Two guide bars on a conveyor slide in and out on linear carriages, and this part joins a carriage to the upright that carries the bar. From the centre of the carriage's top, which is 44 mm wide and 92 long, four M5 threads lie on a 32 × 50 mm pattern. The upright's foot is 48 mm across the track and 25 along it, centred 2 mm toward the bed's middle, with two M6 threads 30 mm apart across the track. The upright is driven 35 mm above the carriage's top, and air clamps tilt it along the track with up to 70 N m. At each end of travel a fixed stop, 40 mm wide and reaching 6 mm above the carriage, takes up to 4.2 kN; the carriage's scrapers must never touch it. A year's output takes 240.

A flat plate between the two hole patterns is enough: S235, laser cut to 48 × 96 mm, 6 mm thick, drilled and countersunk in a jig, then blackened.

It is 4 mm longer than the carriage, so it reaches 2 mm past each end and meets the stops first. The 4.2 kN then press on 40 × 6 mm, or 18 MPa.

The upright's two M6 screws come from below and are countersunk, since the plate must lie flat on the carriage. Their cone takes 3.4 mm of the 6 mm and leaves 2.6 mm of straight hole. The stop's push tilts the foot most, with 4,200 × 0.029 = 122 N m, or 122 / 0.0125 / 2 = 4.9 kN on each screw, about half an M6 screw's tightening force.

The four M5 screws go in from above. Their heads lie in front of and behind the foot, so upright and plate can be joined first and set down on the carriage.

The model, in CadQuery:

```python
"""Saddle."""

import cadquery as cq

CLEAR = {3: 3.4, 4: 4.5, 5: 5.5, 6: 6.6, 8: 9, 10: 11, 12: 13.5, 16: 18}
FLAT_HEAD = {6: 13.44}  # ISO 10642

BAR_Y = 280
BAR_W = 40
CARRIAGE_HOLES = (32, 50)
CARRIAGE_Y = BAR_Y + BAR_W + 14.5
SADDLE = (48, 96, 6)
CARRIER_T = 25
SADDLE_BOLTS = 30

result = (
    cq.Workplane("XY")
    .box(*SADDLE, centered=(True, True, False))
    .edges("|Z")
    .fillet(3)
    .faces(">Z")
    .workplane(origin=(0, 0, SADDLE[2]))
    .rarray(*CARRIAGE_HOLES, 2, 2)
    .hole(CLEAR[5])
    .faces("<Z")
    .workplane(origin=(0, BAR_Y + BAR_W + CARRIER_T / 2 - CARRIAGE_Y, 0))
    .pushPoints([(-SADDLE_BOLTS / 2, 0), (SADDLE_BOLTS / 2, 0)])
    .cskHole(CLEAR[6], FLAT_HEAD[6], 90)
)
```
